Design the guard over a small toothed belt on the side of a robot forearm. It keeps fingers and dirt out, in a dry hall; 500 are needed a year. All sizes start from the wrist axis on the flat side face. Two pulleys, 29 mm across their rims, turn at 0 and at 105 mm towards the elbow, and the highest rim stands 6 mm above the face. M3 threads 7 mm deep lie 59 and 145 mm towards the elbow, 39 mm above and below the centre line. The face ends in a 44 mm radius round the wrist axis and widens to 48.5 mm half height at 185.5 mm, where the elbow begins.

The highest rim sets the depth. I raise the lid 10 mm above the face; less the 2.5 mm wall, that leaves 7.5 mm inside and 1.5 mm over the rim. Going higher would only widen the forearm.

The lid follows the outline of the face, so no ledge is left. From there a quarter oval about 20 mm wide rises to the flat top, which still covers both pulleys at full height. This long crowned shape is moulded in ABS in its colour.

Four M3 screws hold it near its long edges. Their heads lie in 6.5 mm wells with 3 mm floors. Inside, each well is joined to the nearest long wall, because the gap between them would be too narrow for sound mould steel.

The model, in CadQuery:

```python
"""Belt cover. The wrist axis meets the side face at x = 295, y = -46, z = 0. The elbow lies towards -x, and the lid rises towards -y."""

from math import cos, hypot, radians, sin
import cadquery as cq


CLEARANCE = 3.4  # ISO 273
DRAFT = 2
JOINT_GAP = 1.5  # between two links
COVER_WALL = 2.5
MOULD_DRAFT, WELL_WALL, WELL_FLOOR, WELL = 1, 2, 3, 6.5  # mouldings: degrees, and the wells in which their screw heads lie
FOREARM = 295
J4_SEAT = 108
FOREARM_ROOT, FOREARM_HALF, WRIST_R, CHEEK_FACE, FOREARM_SIDE = J4_SEAT + JOINT_GAP, 54, 49.5, 46, 56
FOREARM_CROWN = 5.5
LID_SHOULDER = 22
BELT_COVER_SCREWS = [(x, z) for x in (150, 236) for z in (-39, 39)]


def side(height):
    """A workplane for outlines in x and z, this far out from the forearm's middle."""
    return cq.Workplane("XZ", origin=(0, -height, 0))


def forearm_outline(height, inset, root):
    """Straight flanks that close in on the round end at the wrist."""
    length, drop = FOREARM - root, FOREARM_HALF - WRIST_R
    length = FOREARM - FOREARM_ROOT
    radius = WRIST_R - inset
    tip_x = FOREARM + radius * drop / hypot(drop, length)
    tip_y = radius * length / hypot(drop, length)
    heel = tip_y + (tip_x - root) * drop / length
    return (
        side(height)
        .moveTo(tip_x, tip_y)
        .lineTo(root, heel)
        .lineTo(root, -heel)
        .lineTo(tip_x, -tip_y)
        .threePointArc((FOREARM + radius, 0), (tip_x, tip_y))
        .close()
        .val()
    )


def lid_skin(wall):
    """From the cheek's edge a quarter oval rises to the lid's face."""
    rows = []
    for angle in map(radians, range(0, 81, 16)):
        rise = (FOREARM_SIDE - CHEEK_FACE - wall) * sin(angle) / sin(radians(80))
        inset = FOREARM_CROWN + wall + (LID_SHOULDER - wall) * (1 - cos(angle)) + rise * 2 * FOREARM_CROWN / CHEEK_FACE
        rows.append(forearm_outline(CHEEK_FACE + rise, inset, FOREARM_ROOT - 10))
    root = FOREARM_ROOT + wall
    keep = (
        side(CHEEK_FACE)
        .center((root + 400) / 2, 0)
        .rect(400 - root, 160)
        .extrude(80 - CHEEK_FACE, taper=DRAFT)
    )
    return cq.Workplane(obj=cq.Solid.makeLoft(rows)).intersect(keep)


# Drafted wells for the heads of the screws
wells = (
    side(CHEEK_FACE + WELL_FLOOR)
    .pushPoints(BELT_COVER_SCREWS)
    .circle(WELL / 2)
    .extrude(12, taper=-MOULD_DRAFT)
)
cover = lid_skin(0).cut(wells)

# Inside, the wells are taken from the cover's room, and leave their walls, rounded into the skin
room = lid_skin(COVER_WALL)
width = WELL + 2 * WELL_WALL
for x, z in BELT_COVER_SCREWS:
    way = 1 if z > 0 else -1
    well = (
        side(CHEEK_FACE - 1)
        .pushPoints([(x, z + way * 10)])
        .slot2D(20 + width, width, 90)
        .extrude(12, taper=-MOULD_DRAFT)
    )
    room = (
        room.cut(well)
        .edges(cq.selectors.BoxSelector((x - 6, -60, way * 32), (x + 6, -CHEEK_FACE - 0.01, way * 50)))
        .filter(lambda e: e.BoundingBox().zlen > 1)  # not the upright edges of the well
        .fillet(WELL_WALL / 2)
    )

holes = side(CHEEK_FACE).pushPoints(BELT_COVER_SCREWS).circle(CLEARANCE / 2).extrude(WELL_FLOOR)

result = cover.cut(room).cut(holes)
```
